In a servo motor this shaft turns at 3000 rpm with up to 8.78 N m, under a belt pull of 245 N across it at -25 and 98 N along it, heights running back from the mounting face. A pulley takes 16 h6 from -35 to -5, a 5 x 5 x 20 key and an M5 screw; a seal lip runs on 19 near -1; bearings of bore 20 and 15 sit at 5 to 17 and 150.5 to 161.5, the second behind a 0.5 shim, and the first must hold the shaft both ways. A magnet core of bore 22 with a 4.9 wide tongue sits at 28 to 104, a keyed brake hub of bore 17 at 113.2 to 125.2 takes 4.3 N m, and an encoder hub of bore 8, with a 2 mm clocking pin at 172.5 and an M3 screw, stops against the shaft's end at 177; 20,000 a year.

The diameters rise from both ends to a 25 collar at 17 to 28, so everything slides on from its own side and the bar need be little over 25. The collar and a circlip groove hold the front bearing's inner ring.

C45 is turned, milled and ground between centres, and the seal's track is hardened against wear. That track is 19, so the 20 mm bearing passes over it without a scratch. The bearing seats are ground to 20.01 and 15.01, the core's seat to 22.04 for a press fit.

Stress is low. Peak torque on the 13 mm circle left under the output keyway gives 8,780/431 = 20 MPa, and the belt bends the root of the 16 length with 245 × 20/402 = 12 MPa. All three keyways and the tail's pin slot lie in one line, which clocks the encoder to the magnets.

CAD program (FreeCAD, mm):

```python
"""Shaft."""

import math
import FreeCAD as App
import Part
from FreeCAD import Vector

PRESS = 0.04  # interference on the diameter
BEARING_PRESS = 0.01
SLIP = 0.03
LEAD_IN = 0.5
PITCH = {2: 0.4, 2.5: 0.45, 3: 0.5, 4: 0.7, 5: 0.8}
HOUSING_L = 144.5
SHAFT_D, SHAFT_OUT, SHAFT_USABLE, END_THREAD = 16, 35, 30, 15  # h6, tapped M5
KEY_B, KEY_L, KEYWAY_W, KEYWAY_DEPTH = 5, 20, 4.98, 3  # DIN 6885, P9
FRONT_BEARING, FRONT_BEARING_Z = (20, 42, 12, 27), 5  # 6004: bore, outside, width, inner ring
REAR_BEARING, REAR_BEARING_Z = (15, 35, 11, 21.4), 150.5  # 6202
SHIM = (21, 15, 0.5)  # DIN 988: it widens the rear bearing's shoulder
FRONT_CLIP = (19, 1.2, 4, 2.6, 2, 3.6)  # DIN 471 20: groove, thickness, lug, back, holes, gap
HUB_CLIP = (16.2, 1, 3.8, 2.3, 1.7, 3.3)  # DIN 471 17
CLIP_PLAY = 0.1
COLLAR_D, CORE_SEAT_D, NECK_D, HUB_SEAT_D = 25, 22, 20.5, 17
TAIL_D, TAIL_FROM, TAIL_END, TAIL_THREAD = 8, 163, 177, 7  # the encoder's seat
TRACK_D, TRACK_END = 19, 1.5  # the seal's track: bearing and circlip pass over it without touching
SEAL_RAMP = (0.4, 1.2)  # leads the lip onto its track
STACK_Z = 28
STACK_L = 76
BRAKE_Z = 130
AIR_GAP = 0.2
ARMATURE_T = 3.8
SPACER_L = 7
LINING_T = SPACER_L - ARMATURE_T - AIR_GAP
BRAKE_HUB_L = 12
BRAKE_HUB_GAP = 0.8
POST_END = 23.7
FLEX_T = 0.3
INDEX_PIN_D = 2
INDEX_PIN_Z = 4
INDEX_SLOT_W = 2.1
INDEX_SLOT_FLOOR = 2.6
STACK_END = STACK_Z + STACK_L
FRONT_BEARING_END = FRONT_BEARING_Z + FRONT_BEARING[2]
LINING_Z = BRAKE_Z - SPACER_L
BRAKE_HUB_END = LINING_Z + LINING_T - BRAKE_HUB_GAP
BRAKE_HUB_Z = BRAKE_HUB_END - BRAKE_HUB_L
BASE_Z = HOUSING_L + POST_END + FLEX_T


def half_section(points):
    """The face of (radius, z) points that a round piece is revolved from."""
    corners = [Vector(r, 0, z) for r, z in points]
    return Part.Face(Part.makePolygon(corners + corners[:1]))


def drilled_depth(d, thread):
    return thread + 2.5 * PITCH[d]


def tapped_hole(d, thread):
    """A blind tapped hole, from the origin along -z."""
    down = Vector(0, 0, -1)
    hole = Part.makeCylinder(d / 2, thread, Vector(0, 0, 0), down)
    drilled = Part.makeCylinder((d - PITCH[d]) / 2, drilled_depth(d, thread), Vector(0, 0, 0), down)
    return hole.fuse(drilled).removeSplitter()


def slot(floor, start, end, width, depth):
    """A round-ended slot along z, from its floor outwards along x."""
    r = width / 2
    low, high = start + r, end - r
    outline = Part.Wire([
        Part.LineSegment(Vector(floor, -r, low), Vector(floor, -r, high)).toShape(),
        Part.Arc(Vector(floor, -r, high), Vector(floor, 0, end), Vector(floor, r, high)).toShape(),
        Part.LineSegment(Vector(floor, r, high), Vector(floor, r, low)).toShape(),
        Part.Arc(Vector(floor, r, low), Vector(floor, 0, start), Vector(floor, -r, low)).toShape(),
    ])
    return Part.Face(outline).extrude(Vector(depth, 0, 0))


def shaft_steps():
    """Diameter, start and end of each length of the shaft."""
    ends = [(SHAFT_D, SHAFT_USABLE - SHAFT_OUT), (TRACK_D, TRACK_END), (FRONT_BEARING[0] + BEARING_PRESS, FRONT_BEARING_END), (COLLAR_D, STACK_Z), (CORE_SEAT_D + PRESS, STACK_END + 1),
            (NECK_D, BRAKE_HUB_Z), (HUB_SEAT_D - SLIP, REAR_BEARING_Z - SHIM[2]), (REAR_BEARING[0] + BEARING_PRESS, TAIL_FROM), (TAIL_D - SLIP, TAIL_END)]
    return [(d, start, end) for (d, end), start in zip(ends, [-SHAFT_OUT, *(z for _, z in ends)])]


def shaft_profile():
    """(radius, z) from the drive end to the tail, with a lead-in at every step."""
    steps, points = shaft_steps(), []
    for k, (d, start, end) in enumerate(steps):
        r, lead = d / 2, 0.3 if d in (CORE_SEAT_D + PRESS, HUB_SEAT_D - SLIP) else LEAD_IN
        rises, falls = k == 0 or steps[k - 1][0] < d, k == len(steps) - 1 or steps[k + 1][0] < d
        foot = TRACK_D / 2 if start == TRACK_END else r - lead  # the front seat's lead-in starts on the seal's track
        points += [(r - SEAL_RAMP[0], start), (r, start + SEAL_RAMP[1])] if k == 1 else [(foot, start), (r, start + lead)] if rises else [(r, start)]
        points += [(r, end - lead), (r - lead, end)] if falls else [(r, end)]
    return list(dict.fromkeys(points))


CLIP_GROOVES = [(FRONT_CLIP[0], FRONT_BEARING_Z - FRONT_CLIP[1] - CLIP_PLAY, FRONT_CLIP[1] + CLIP_PLAY), (HUB_CLIP[0], BRAKE_HUB_END, HUB_CLIP[1] + CLIP_PLAY)]
KEYWAYS = [  # floor, from, to: for the output key, the brake hub's key and the rotor sheets' tongues
    (SHAFT_D / 2 - KEYWAY_DEPTH, -SHAFT_OUT - KEY_B, KEY_L - SHAFT_OUT),
    (HUB_SEAT_D / 2 - KEYWAY_DEPTH, BRAKE_HUB_Z + 0.5, BRAKE_HUB_Z + 10.5),
    (COLLAR_D / 2 - KEYWAY_DEPTH, STACK_Z - KEY_B / 2, BRAKE_HUB_Z + KEY_B / 2),
]
INDEX_SLOT = (BASE_Z + INDEX_PIN_Z - INDEX_PIN_D, TAIL_END + INDEX_SLOT_W)  # for the encoder hub's pin, in line with the keyways

section = half_section([(0, -SHAFT_OUT), *shaft_profile(), (0, TAIL_END)])
shaft = section.revolve(Vector(0, 0, 0), Vector(0, 0, 1), 360)
for d, start, width in CLIP_GROOVES:
    base = Vector(0, 0, start)
    groove = Part.makeCylinder(COLLAR_D / 2, width, base).cut(Part.makeCylinder(d / 2, width, base))
    shaft = shaft.cut(groove)
for floor, start, end in KEYWAYS:
    shaft = shaft.cut(slot(floor, start, end, KEYWAY_W, 2 * KEYWAY_DEPTH))
shaft = shaft.cut(slot(INDEX_SLOT_FLOOR, *INDEX_SLOT, INDEX_SLOT_W, TAIL_D / 2))

drive_end = Vector(0, 0, -SHAFT_OUT)
shaft = shaft.cut(tapped_hole(5, END_THREAD).rotated(Vector(0, 0, 0), Vector(1, 0, 0), 180).translated(drive_end))
shaft = shaft.cut(Part.makeCone(3, 0, 3 * math.sqrt(3), drive_end))  # centre for grinding
tail_end = Vector(0, 0, TAIL_END)
shaft = shaft.cut(tapped_hole(3, TAIL_THREAD).translated(tail_end))
shaft = shaft.cut(Part.makeCone(2, 0, 2 * math.sqrt(3), tail_end, Vector(0, 0, -1)))

result = shaft.removeSplitter()
Part.show(result)
```
